Between the ankle joint and the socket joint of a below-knee bathing leg, one straight member carries the wearer.

Requirements, measured from its lower end:
- It stands in two titanium receivers, each bored 30.1 mm. The lower one is glued on and covers the first 36 mm, and the upper one, a split clamp, the last 35 mm.
- The receivers' shoulders, bored 27 mm, are 152 mm apart and take the end load.
- Load: 1334 N along the axis together with 130 N m of bending. It must not bend permanently at three times both. Separately, 50 N m of twist.
- Air and water from a valve above must run down through it and out below.
- Salt and chlorinated water, inside and out.
- At most 200 g.
- 600 a year.

Bores and shoulders settle the outside at 30 mm and the length at 152 mm; wall and material are mine to choose.

At 3 mm the section modulus is 1,565 mm³ and the area 254 mm². The load gives 83 + 5 = 88 MPa, and three times that is 265 MPa. Grade 2 titanium yields at 275 MPa. A 2.5 mm wall would see 303 MPa and bend. So would a 3 mm wall drawn 10% thin, as is usual: at 2.7 mm it sees 286 MPa. The tube is therefore ordered with no wall under 2.9 mm, which keeps it to 273 MPa, and 29.9 to 30.0 mm outside, to enter the bores. Twist adds only 16 MPa in its own case.

The tube weighs about 175 g. The same tube in stainless steel would weigh 310 g, and aluminium would corrode against the titanium receivers in salt water.

It is drawn tube, cut and faced square on the lathe so that both ends bear all round on their shoulders. The drawn outside stays as it is for the clamp to grip, but the lowest 36 mm is grit-blasted for the glue. Then the whole tube is degreased, since on an oily one the clamp could slip under the twist. A 0.3 mm chamfer on each outer edge leads it into the bores, and the open 24 mm bore is the water's way down.

CAD program (OpenSCAD, mm):

```openscad
// Pylon.

$fn = 96;

dome_to_dome = 224;
tube_stop = 36;
tube_d = 30;
tube_wall = 3;  // the wall bears a stumble at the rated weight
tube_chamfer = 0.3;
tube_length = dome_to_dome - 2 * tube_stop;

module pylon() {
    r = tube_d / 2;
    rotate_extrude()
        polygon([
            [r - tube_wall, 0],
            [r - tube_chamfer, 0],
            [r, tube_chamfer],
            [r, tube_length - tube_chamfer],
            [r - tube_chamfer, tube_length],
            [r - tube_wall, tube_length]
        ]);
}

pylon();
```
